Needed: the long side member of a cart's lower tier, one left and one right, four a year. The cart is 920 mm long. Cross members join the two sides and carry the casters, battery and air tank.

Interfaces, in mm from the front end:

- Ten cross members, 30 mm square with M8 threads in their ends, meet the inner face at 15, 110, 235, 360, 400, 560, 630, 715, 810 and 905.
- Posts with M8 threads in their ends stand on top at 27 and 893.
- With the arm loaded, nearly all the weight moves to the front wheels, about 400 N at each front corner.
- The outer face is the cart's side and passes through doorways, so nothing may stick out.
- The site's integrator will hang his own brackets on the rail without drilling.

Brackets without drilling mean slotted profile: 30 mm, 6063-T6, sawn to the full 920 mm. Once the cart is built, its screws block every slot 15 or 27 mm from each end, so the integrator needs nuts that swing in through the slot's 8.2 mm mouth, not ones that slide in from the end.

Each cross member is held by one M8 screw through a 9 mm hole. The slots are opened to 13.5 mm at these holes, so an 8 mm head rests on the slot's floor, 8.5 mm down, and stays below the outer face. Both side faces are opened alike, so the same rail serves left and right.

The corner posts are screwed from below in the same way. Their screws cross those of the end members at right angles, and 12 mm between centres keeps the two 9 mm holes 3 mm apart. At worst all 400 N comes down a corner post, 83 mm from the cross member at 110 mm. That bends the rail with 33 N m, or about 20 MPa, far below the alloy's yield of about 170 MPa.

The part in CadQuery (millimetres):

```python
"""Lower side rail. It lies along z from its front end (z = 0), with +y upward."""

import cadquery as cq

CELL = 30
SLOT_MOUTH, SLOT_LIP, SLOT_WIDE, SLOT_KNEE, SLOT_FLOOR, SLOT_DEEP = 8.2, 2, 16.5, 5.5, 10.5, 8.5
CORE_HOLE, CORNER_WALL, PROFILE_EDGE = 6.8, 1.3, 1
HEAD_HOLE = 13.5
CLEAR = 9
LENGTH = 920
END_Y = (CELL / 2, LENGTH - CELL / 2)
CORNER_Y = (27, LENGTH - 27)  # corner posts stand 12 back, so that their screws pass the end rails' screws
SLAT_Y = (235, 400, 560, 630, 715, 810)
TOWER_Y = (110, 360)


def slot_points(half):
    """The slot of the face at x = half, from its lower lip to its upper."""
    side = [
        (half, SLOT_MOUTH / 2),
        (half - SLOT_LIP, SLOT_MOUTH / 2),
        (half - SLOT_LIP, SLOT_WIDE / 2),
        (half - SLOT_KNEE, SLOT_WIDE / 2),
        (half - SLOT_DEEP, SLOT_FLOOR / 2),
    ]
    return [(x, -y) for x, y in side] + side[::-1]


def profile(length):
    half = CELL / 2
    side = slot_points(half) + [(half, half - PROFILE_EDGE), (half - PROFILE_EDGE, half)]
    end = [(-y, x) for x, y in side]
    rim = side + end + [(-x, -y) for x, y in side + end]
    hollow = half - SLOT_WIDE / 2 - 2 * CORNER_WALL
    spacing = CELL - 2 * CORNER_WALL - hollow
    return (
        cq.Workplane("XY")
        .polyline(rim).close()
        .pushPoints([(0, 0)]).circle(CORE_HOLE / 2)
        .rarray(spacing, spacing, 2, 2).rect(hollow, hollow)
        .extrude(length)
    )


def screw_holes(plane, places, *sides):
    """Screw holes at these distances along a profile, with room for the head on the sides named."""
    points = [(0, at) for at in places]
    holes = cq.Workplane(plane).pushPoints(points).circle(CLEAR / 2).extrude(CELL, both=True)
    for side in sides:
        heads = (
            cq.Workplane(plane)
            .workplane(offset=side * (CELL / 2 - SLOT_DEEP))
            .pushPoints(points)
            .circle(HEAD_HOLE / 2)
            .extrude(side * CELL)
        )
        holes = holes.union(heads)
    return holes


result = (
    profile(LENGTH)
    .cut(screw_holes("YZ", (*END_Y, *TOWER_Y, *SLAT_Y), 1, -1))
    .cut(screw_holes("XZ", CORNER_Y, 1))
)
```
